We need the terminal for the rear wall of a toy's battery well. Each toy has two, 100,000 a year. One touches the plus nub of an AA cell (5.1 mm across). The other carries a coil spring with a 7.5 mm base, soldered on, for the other cell's minus.

The wall is 1.4 mm thick at the slot's middle, where it is split upright between the two halves of the housing; draft thickens it to 1.48 mm at 4 mm to either side. It has a slot 8.2 mm wide and 1.1 mm high, whose lower edge is 4 mm above the cell's axis. Inside the well, ribs start 4.2 mm either side of that axis. Behind the wall there is 4 mm of room, where a lead of 1 mm outside diameter is soldered on before fitting. The cell presses with about 4 N. Current is 0.4 A, with peaks of 2.4 A. The terminal goes in by hand, without fasteners or tools: it slides sideways into one half of the housing, and the other half closes over it.

One shape can do both jobs if its inner face is flat and large enough for the spring's base. I make it from phosphor bronze strip 8 mm wide and 0.25 mm thick, which passes the 8.2 mm slot and stays between the ribs. Nickel plating keeps the contact face from tarnishing.

The strip is sheared and bent twice into a hook that hangs over the slot's lower edge. The legs are 1.5 mm apart inside, so they straddle the 1.4 mm wall with 0.05 mm on each side, which the wall's draft narrows to 0.01 mm at the strip's edges. Both bends have a 0.5 mm inner radius, twice the thickness. The arch rises 0.75 mm above the slot's edge and clears its 1.1 mm height.

The inner leg is straight for 8 mm, 4 mm above and below the cell's axis, so it backs the whole nub or the 7.5 mm spring. The cell's push goes straight into the wall. The outer leg is a 4 mm tag for the lead.

The model, in CadQuery:

```python
"""Contact plate. Hangs on the well's rear wall: a solder tag outside, and inside a plate for the lower cell's plus, or for the spring at the upper cell's minus.
Drawn upside down: the slot's lower edge is at z = 0, the legs point to +Z, and the cell's axis is at z = 4."""

import cadquery as cq

RIB = 1.4
STRIP_T = 0.25
STRIP_W = 8
STRIP_R = 0.5
CONTACT_HALF, CONTACT_TAG = 4, 4

STRIP_SPAN = RIB + 0.1 - 2 * STRIP_R        # flat between the two bends that straddle a wall
outer_r = STRIP_R + STRIP_T

result = (
    cq.Workplane("YZ")
    .moveTo(-STRIP_T / 2, CONTACT_TAG)
    .line(0, -CONTACT_TAG)
    .tangentArcPoint((outer_r, -outer_r))
    .line(STRIP_SPAN, 0)
    .tangentArcPoint((outer_r, outer_r))
    .line(0, 2 * CONTACT_HALF)
    .line(-STRIP_T, 0)
    .line(0, -2 * CONTACT_HALF)
    .tangentArcPoint((-STRIP_R, -STRIP_R))
    .line(-STRIP_SPAN, 0)
    .tangentArcPoint((-STRIP_R, STRIP_R))
    .line(0, CONTACT_TAG)
    .close()
    .extrude(STRIP_W / 2, both=True)
)
```
